Carry a touchscreen above the deck of a robot, steady enough to poke at. A visitor may lean on it with 100 N, square to the glass at its middle.

Heights are from the floor; distances ahead are from the drive axle. The screen unit is 260 by 192 and 24 thick. Its face is centred 201 ahead at height 1,143 and leans back 29°. Its back has M4 threads on a 75 mm square, and a round collar 23.2 mm across and 4 long in the middle for the lead.

Below is an aluminium plate, top face at 986, with 5.5 mm holes 145 ahead, at 32 and 66 each side of the centreline. Screws come from underneath. The lead rises on the centreline, 143 ahead, through a bush whose flange, 17.5 across, stands 1 above the plate. The deck's top, at 1,002, has an opening 179 by 28 centred 147.5 ahead, where a rubber collar must seal against a plain outline. A 3 mm plastic rim on the plate has the same opening. A separate plastic cover, 170 wide and 22 deep, is bedded in sealant in the stand's back from height 993 to 1,045. Indoors; 200 a year.

One piece of 3 mm mild steel, lasered, bent and powder coated, reaches from plate to screen without a joint. From a short foot it rises to a knee at height 1,050, runs forward square to the screen, and then goes up the screen's back past the four holes.

The push acts 117 mm from the foot's bend: 11.7 N m, or 48 MPa on a section 162 by 3. At the row of screws, where holes and the lead's notch leave 104 mm, it is about 70 MPa, a third of yield.

Two sides fold back 25 mm where it passes the deck. They stiffen the upright and, 176 mm apart, give the rubber collar straight faces. The back between them is open: the plastic cover shuts it, flush with their edges, and is the collar's fourth face. Without it a spill runs down inside. The foot lies under the deck, out of a spanner's reach, so its four M5 nuts are clinched in. A 24 mm hole passes the screen's collar.

CAD program (build123d, mm):

```python
"""Screen stand. An upright channel on a foot; above its knee it leans forward and then up the screen's back."""

from build123d import *

TOP_Z = 982
TOP_T = 4
TOP_FACE = TOP_Z + TOP_T
SCREEN_AT, SCREEN_LEAN = (0, -201, 1143), 29
SCREEN = (260, 192, 24)
VESA = 75  # VESA MIS-D 75
SCREEN_WAY = (20, 24)  # for its lead, in the back and in the stand
STAND_W, STAND_T, STAND_Y, STAND_KNEE, STAND_SCREW_X = 176, 3, (-160, -135), 1050, (-66, -32, 32, 66)
STAND_SIDES = (TOP_FACE + 7, STAND_KNEE - 5)
CLINCH = {3: (4.2, 6.3, 1.5), 4: (5.4, 7.9, 2), 5: (6.4, 8.7, 2)}  # shank, body, height
UP = (0, 0, 1)
DOWN = (0, 0, -1)
BELOW = (Align.CENTER, Align.CENTER, Align.MAX)


def on(way, *points):
    """Places whose z points along way: where a screw's head bears, or a hole begins."""
    return [Plane(p, (0, way[0], 0) if way[0] else (1, 0, 0), way).location for p in points]


def along(places, by):
    return [at * Pos(0, 0, by) for at in places]


def grid(dx, dy):
    return [(x * dx / 2, y * dy / 2) for x in (-1, 1) for y in (-1, 1)]


def holes(places, d, depth):
    with Locations(*places):
        Cylinder(d / 2, depth, align=BELOW, mode=Mode.SUBTRACT)


def outline(*corners):
    """A face through corners (x, y) or (x, y, radius)."""
    with BuildSketch() as shape:
        with BuildLine():
            Polyline([c[:2] for c in corners], close=True)
        make_face()
        for x, y, r in (c for c in corners if len(c) == 3):
            fillet(shape.vertices().sort_by_distance((x, y, 0))[0], r)
    return shape.sketch if shape.face().normal_at().Z > 0 else Sketch([-shape.face()])


def folded(points, t):
    """The section of a sheet that lies to the left of the line through points, bent to an inside radius of t."""
    points = [Vector(p) for p in points]
    lefts = [Vector(0, 0, 1).cross(b - a).normalized() for a, b in zip(points, points[1:])]
    near, far = [], []
    for p, a, b in zip(points, lefts[:1] + lefts, lefts + lefts[-1:]):
        q, turn = p + (a + b) * t / (1 + a.dot(b)), a.cross(b).Z
        radii = [(), ()] if abs(turn) < 1e-6 else [(2 * t,), (t,)] if turn > 0 else [(t,), (2 * t,)]
        near.append((p.X, p.Y, *radii[0]))
        far.append((q.X, q.Y, *radii[1]))
    return outline(*near, *far[::-1])


screen = Pos(SCREEN_AT) * Rot(90 - SCREEN_LEAN, 0, 0)  # z points out of the screen
vesa = on(DOWN, *[(x, y, -SCREEN[2]) for x, y in grid(VESA, VESA)])
stand_nuts = on(UP, *[(x, STAND_Y[1] - 10, TOP_FACE + STAND_T) for x in STAND_SCREW_X])

front, rear = STAND_Y
back = lambda y: (screen * Pos(0, y, -SCREEN[2])).position
knee = (screen.inverse() * Pos(0, front, STAND_KNEE)).position.Y
with BuildPart() as stand:
    with BuildSketch(Plane.YZ):
        add(folded([(back(52).Y, back(52).Z), (back(knee).Y, back(knee).Z), (front, STAND_KNEE), (front, TOP_FACE), (rear, TOP_FACE)], STAND_T))
    extrude(amount=STAND_W / 2 - 2 * STAND_T - 1, both=True)
    with BuildSketch(Plane.XY.offset(STAND_SIDES[0])):
        add(folded([(-STAND_W / 2, rear), (-STAND_W / 2, front), (STAND_W / 2, front), (STAND_W / 2, rear)], STAND_T))
    extrude(amount=STAND_SIDES[1] - STAND_SIDES[0])
    holes(stand_nuts, CLINCH[5][0], STAND_T)
    with BuildSketch(Plane((0, rear, TOP_FACE))):  # cable notch
        RectangleRounded(32, 35, 6)
    extrude(amount=STAND_T, mode=Mode.SUBTRACT)
    holes([screen * at for at in along(vesa, STAND_T)], 4.5, STAND_T)
    holes([screen * Pos(0, 0, -SCREEN[2])], SCREEN_WAY[1], STAND_T)

result = stand.part
```
